This air actuator bends one finger joint in a soft rehabilitation glove. Its ends go airtight into two round sockets of PVC or TPU, 55 Shore D and 4 mm deep, which narrow from 12.1 mm at the mouth to 11.7 mm at the floor; the floors are 46.2 mm apart at rest. It lies in a fabric sleeve with 19.2 mm of room across, its axis 10.1 mm above a strip that holds its underside back. It should push with at least 15 N at 100 kPa. It must also bear 120 kPa and -60 kPa, lengthen by about 15 mm, shorten by up to 19 mm along its tightest side, and bend 48° one way and 44° the other. Rooms are at 10 to 35 °C, the wanted life is 100,000 strokes, and 8,000 are needed a year.

Stroke and thrust compete for the same 19.2 mm. I take crests of 19 mm and floors of 12 mm with a 0.5 mm wall: a mean circle of 15 mm, 177 mm², and so 17.7 N at 100 kPa.

Ten folds at 3.8 mm pitch fill the length between two 4.1 mm necks. With crests rounded to 0.85 mm, a fold shuts to 1.7 mm, so the ten give 21 mm against the 19 asked.

It is blown straight from soft PVC of 92 Shore A, which folds easily and takes a solvent weld. Blowing sizes only the outside, so the necks fit by their 12 mm outside and wedge in the taper. They are 1 mm thick, to stay round there.

I expect the wall to stand well over 60 kPa of suction, less when warm. The fatigue life is unknown: first shots must be sectioned and cycled.

The part in build123d (millimetres):

```python
"""Knuckle bellows."""

import math
from collections import namedtuple
from build123d import *

CREST_D, NECK_D, BELLOWS_WALL, FOLD_PITCH = 19, 12, 0.5, 3.8  # the floors of the folds are as wide as the necks
CREST_RADIUS, FLOOR_RADIUS = 0.85, 0.25  # a fold shuts to 1.7
NECK_LENGTH, NECK_WALL = 4.1, 1  # a neck fits by its outside, which the mould sizes; its bore fits nothing
Span = namedtuple("Span", "name folds pitch crest_radius floor_radius", defaults=(FOLD_PITCH, CREST_RADIUS, FLOOR_RADIUS))
KNUCKLE = Span("Knuckle", 10)


def span_length(span):
    return span.folds * span.pitch + 2 * NECK_LENGTH


def bellows_body(span, wall=0, neck_wall=0, run_out=0):
    """The bellows' outside, or with its walls the air in it: out of a round floor, up a flank, over the round crest and down into the next floor."""
    neck, last = NECK_D / 2, span_length(span) - NECK_LENGTH
    floor, crest = neck + span.floor_radius, CREST_D / 2 - span.crest_radius
    turn = math.degrees(math.atan2(crest - floor, span.pitch / 2) + math.asin((span.crest_radius + span.floor_radius) / math.hypot(crest - floor, span.pitch / 2)))
    rear, front = -run_out, span_length(span) + run_out
    with BuildPart() as body:
        with BuildSketch():
            with BuildLine():
                for x in (NECK_LENGTH + k * span.pitch for k in range(span.folds)):
                    rise = CenterArc((x, floor), span.floor_radius + wall, -90, turn)
                    top = CenterArc((x + span.pitch / 2, crest), span.crest_radius - wall, 90 + turn, -2 * turn)
                    fall = CenterArc((x + span.pitch, floor), span.floor_radius + wall, -90, -turn)
                    Line(rise @ 1, top @ 0)
                    Line(top @ 1, fall @ 1)
                Polyline((NECK_LENGTH, neck - wall), (rear, neck - wall), (rear, 0), (front, 0), (front, neck - wall), (last, neck - wall))
            make_face()
            if neck_wall:
                with Locations((0, neck), (span_length(span), neck)):
                    Rectangle(2 * NECK_LENGTH, 2 * neck_wall, mode=Mode.SUBTRACT)
        revolve(axis=Axis.X)
    return body.part


span = KNUCKLE

outside, air = bellows_body(span), bellows_body(span, BELLOWS_WALL, NECK_WALL)
with BuildPart() as piece:
    add(outside)
    add(air, mode=Mode.SUBTRACT)

result = piece.part
```
